- A soldering iron rides on a small upright slide and yields when its tip lands. This part holds down the spring above it and sets its force by hand.
- Datum: top of the fixed plate, on the axis of an M3 stud that stands 25 above it.
- The iron's tongue, 4 thick, rests on the plate round the stud. It must be able to rise 5 and then meet a firm stop.
- The spring stands on the tongue. It is 5.5 outside, 4.5 inside and 13 long as fitted, and gives up to 5 N.
- An upright leg stands 14.5 from the stud's axis on one side.
- The stud has a locking patch, so the part needs a fair grip.
- One per machine, 400 a year, in warm air with flux fumes.

A plain nut on top of the spring would sit 13 above the tongue, and the 5 mm stop would need another piece. I let the nut swallow the spring instead. A bore of 6.5, 8 deep, takes its upper end, and the rim comes down to 5 above the tongue and becomes the stop.

That puts the nut between 9 and 24 above the plate, just under the end of the stud. The upper 7 mm carry the M3 thread.

The outside is 9 mm: 1.25 of wall round the bore, and 10 mm of room for a fingertip beside the leg. It is to be knurled for grip, which isn't drawn. Free-cutting brass turns, knurls and taps easily, and runs well on a steel stud.

One adjustment changes two things: a turn shifts both the spring's length and the stop by 0.5 mm.

CAD program (FreeCAD, mm):

```python
"""Thumb nut. Its axis is the stud's; z = 0 is the rim, 9 above the plate. THUMB_Z gives heights in the machine, where the plate's top is at 442."""

import FreeCAD as App
import Part
from FreeCAD import Vector

THUMB_D = 9
THUMB_Z = (451, 466)
THUMB_BORE = (6.5, 8)


def profile(*points):
    """The half section (radius, z) of a round piece."""
    corners = [Vector(x, 0, z) for x, z in points]
    return Part.Face(Part.makePolygon(corners + corners[:1]))


r, height, (bore, depth) = THUMB_D / 2, THUMB_Z[1] - THUMB_Z[0], THUMB_BORE
nut = profile((bore / 2, 0), (r - 0.3, 0), (r, 0.3), (r, height - 0.5), (r - 0.5, height), (1.5, height), (1.5, depth), (bore / 2, depth)).revolve(Vector(0, 0, 0), Vector(0, 0, 1), 360)

result = nut
Part.show(result)
```
